- Carries the front of a small robot car on a rolling steel ball, and shields three line sensors.
- Datum: the floor under the ball's centre; x rearward, y across, z up.
- Circuit board: underside at z 20.4, with M2.5 nuts at (-19.4, ±8) and 2 mm holes at (6, ±11.3).
- Ball: 12.7 mm, resting on the floor.
- The ball's cage is a cup 15.4 mm across with its rim at z 12.9. Two hooks, 4 mm wide, rise from it at left and right. Their barbs are 16.6 mm across, with undersides at z 14.55.
- Sensors: at x -12.2 and y -8, 0 and 8. Each is 4.9 long, 6.4 wide and 6.5 mm high, looking down from z 6.9, and hangs from the board on a 7 mm spacer. Nothing on the floor should strike them from the front.
- Up to 45 N up through the ball.
- Two side slides at most in the mould.
- 20,000 a year.

A 45 N push on the ball should go straight to the board. The ball bears on a 4 mm pad under a 1.4 mm floor, and two crossed ribs, 9 mm long and 1.1 mm thick, stand above it up to the board. The steel ball may dent the ABS pad by a few hundredths of a millimetre, which is to be tested.

Cheeks 1.5 to 1.6 mm thick at their rims close the sides, 26.4 mm over the outside, and come down to 2.8 mm above the floor. A guard wall ahead of the sensors ends at 6.4 mm, 0.5 mm below their faces, so an object meets the wall first.

Two screws from below reach the nuts through wells at the front. Two pegs locate the rear.

The cage's hooks pass through windows in the floor and latch on its top, with 0.25 mm to spare. The mould parts at the face that meets the board, and two slides form the cheeks' sunk panels.

The part in CadQuery (millimetres):

```python
"""Nose support."""

import math

import cadquery as cq

SIDES = (-1, 1)
DRAFT = 0.6  # degrees, on the mouldings' deep walls
BOARD_T, DECK = 1.6, 22  # DECK: the board's top face
UNDER = DECK - BOARD_T
NOSE_SCREW_X, NOSE_SCREW_Y = -70.4, 8
NUT_THREAD = 2.5
PEG_X, PEG_Y, PEG_HOLE = -45, 11.3, 2  # pegs of the nose support
LINE_X = -63.2
LINE_L = 4.9
LINE_H = 6.5
SPACER_H = 7
LINE_Z = UNDER - SPACER_H - LINE_H
BALL_X, BALL_D = -51, 12.7
CHEEK_Y, CHEEK_T, CHEEK_RIM, CHEEK_PANEL = 13.2, 1.6, 1.2, 0.3
CHEEK = [(-27.4, UNDER), (-26.6, 8.5), (-2, 2.8), (9.5, 2.8), (11, UNDER)]
NOSE_FLOOR_Z, NOSE_WALL, WELL_D, WELL_ROOF = 12.9, 1.4, 5.8, 2
GUARD_Z, GUARD_T, LINE_PLAY = LINE_Z - 0.5, 1.3, 0.4  # wall ahead of the line sensors
CAGE_PLAY = 0.15
CAGE_WALL = 1.2
CAGE_R = BALL_D / 2 + CAGE_PLAY + CAGE_WALL
HOOK_W = 4


def peg():
    """Stands on z = 0, and locates its piece in a hole of the board."""
    pin = cq.Solid.makeCone(PEG_HOLE / 2 - 0.05, PEG_HOLE / 2 - 0.07, BOARD_T - 0.1)
    return cq.Workplane(obj=pin).faces(">Z").edges().chamfer(0.35)


def cheek_outline():
    cheek = cq.Sketch().polygon([*CHEEK, CHEEK[0]])
    for corner, radius in zip(CHEEK[1:4], (5, 8, 4)):
        nearest = cq.selectors.NearestToPointSelector((*corner, 0))
        cheek = cheek.reset().vertices(nearest).fillet(radius)
    return cheek.reset()


inner, floor_top = CHEEK_Y - CHEEK_T, NOSE_FLOOR_Z + NOSE_WALL
front, rear, screw_x = CHEEK[0][0] + 0.8, CHEEK[-1][0] - 0.1, NOSE_SCREW_X - BALL_X
line_x, half = LINE_X - BALL_X, LINE_L / 2 + LINE_PLAY
panel = cheek_outline().wires().offset(-CHEEK_RIM, mode="i").reset()

support = cq.Workplane("XZ").placeSketch(cheek_outline()).extrude(CHEEK_Y, both=True)

# room between the cheeks, drafted away from the floor
room = [(inner + 0.15, 0), (inner, NOSE_FLOOR_Z), (inner, floor_top), (inner + 0.1, UNDER)]
support = support.cut(
    cq.Workplane("YZ")
    .polyline(room + [(-y, z) for y, z in reversed(room)])
    .close()
    .extrude(40, both=True)
)

# front wall, floor and rear wall
walls = (
    cq.Workplane("XZ")
    .polyline([
        (front, UNDER),
        (front + 0.6, NOSE_FLOOR_Z),
        (rear - 0.7, NOSE_FLOOR_Z),
        (rear, UNDER),
        (rear - NOSE_WALL, UNDER),
        (rear - NOSE_WALL - 0.6, floor_top),
        (front + NOSE_WALL + 0.5, floor_top),
        (front + NOSE_WALL, UNDER),
    ])
    .close()
    .extrude(inner + 0.5, both=True)
    .edges("|Y").edges("<Z").edges("<X")
    .fillet(1.5)
)
support = support.union(walls)

# guard: what passes under the front wall meets this, and not the sensors
guard_x = line_x - half - GUARD_T / 2
guard_foot = GUARD_T / 2 - (NOSE_FLOOR_Z - GUARD_Z) * math.tan(math.radians(DRAFT))
guard = (
    cq.Workplane("XZ")
    .polyline([
        (guard_x - GUARD_T / 2, NOSE_FLOOR_Z),
        (guard_x - guard_foot, GUARD_Z),
        (guard_x + guard_foot, GUARD_Z),
        (guard_x + GUARD_T / 2, NOSE_FLOOR_Z),
    ])
    .close()
    .extrude(inner + 0.5, both=True)
    .edges("|Y").edges("<Z").edges("<X")
    .fillet(0.6)
)
support = support.union(guard)

# screw wells and peg columns, joined to the cheeks
well_r = WELL_D / 2 + 1.2
well = (
    cq.Workplane("XY", origin=(0, 0, floor_top))
    .moveTo(screw_x + well_r, NOSE_SCREW_Y)
    .lineTo(screw_x + well_r, CHEEK_Y - 0.7)
    .lineTo(screw_x - well_r, CHEEK_Y - 0.7)
    .lineTo(screw_x - well_r, NOSE_SCREW_Y)
    .threePointArc((screw_x, NOSE_SCREW_Y - well_r), (screw_x + well_r, NOSE_SCREW_Y))
    .close()
    .extrude(UNDER - floor_top, taper=DRAFT)
)
column = (
    cq.Workplane("XY", origin=(PEG_X - BALL_X, PEG_Y, floor_top))
    .rect(2.6, 2.4)
    .extrude(UNDER - floor_top, taper=DRAFT)
)
for post in (well, column):
    support = support.union(post).union(post.mirror("XZ"))

for s in SIDES:
    support = support.union(peg().translate((PEG_X - BALL_X, s * PEG_Y, UNDER)))
    screw = (screw_x, s * NOSE_SCREW_Y, NOSE_FLOOR_Z)
    support = support.cut(
        cq.Workplane(obj=cq.Solid.makeCone(
            WELL_D / 2 + 0.07, WELL_D / 2, UNDER - WELL_ROOF - NOSE_FLOOR_Z
        )).translate(screw)
    )
    support = support.cut(
        cq.Workplane("XY", origin=screw).circle(NUT_THREAD / 2 + 0.2).extrude(UNDER)
    )
    # sunk inside the cheek's rim
    support = support.cut(
        cq.Workplane("XZ", origin=(0, s * CHEEK_Y, 0))
        .placeSketch(panel)
        .extrude(CHEEK_PANEL, both=True)
    )

# crossed ribs take the ball's load straight to the board
for length, width in ((9, 1.1), (1.1, 9)):
    support = support.union(
        cq.Workplane("XY", origin=(0, 0, floor_top))
        .rect(length, width)
        .extrude(UNDER - floor_top, taper=DRAFT)
    )

# ring that centres the cage, and the ball's thrust pad
ring = (
    cq.Workplane("XY", origin=(0, 0, NOSE_FLOOR_Z - 1.2))
    .circle(CAGE_R + 1.2)
    .extrude(1.2)
    .cut(
        cq.Workplane(obj=cq.Solid.makeCone(CAGE_R + 0.4, CAGE_R + 0.15, 1.2))
        .translate((0, 0, NOSE_FLOOR_Z - 1.2))
    )
)
pad = cq.Workplane("XY", origin=(0, 0, BALL_D)).circle(2).extrude(NOSE_FLOOR_Z - BALL_D)
support = support.union(ring).union(pad)

# windows for the cage's hooks
hooks = (
    cq.Sketch()
    .circle(CAGE_R + 0.15)
    .rect(HOOK_W + 0.4, 2 * CHEEK_Y, mode="i")
    .rect(2 * HOOK_W, 2 * (CAGE_R - CAGE_WALL - 1.2), mode="s")
)
support = support.cut(
    cq.Workplane("XY", origin=(0, 0, NOSE_FLOOR_Z)).placeSketch(hooks).extrude(NOSE_WALL)
)

# window for the line sensors, with a lead-in
support = support.cut(
    cq.Workplane("XZ", origin=(line_x, 0, NOSE_FLOOR_Z))
    .polyline([
        (-half, 0),
        (half, 0),
        (half, NOSE_WALL / 2),
        (half + 0.3, NOSE_WALL),
        (-half - 0.25, NOSE_WALL),
        (-half, NOSE_WALL / 2),
    ])
    .close()
    .extrude(inner, both=True)
)

result = support
```
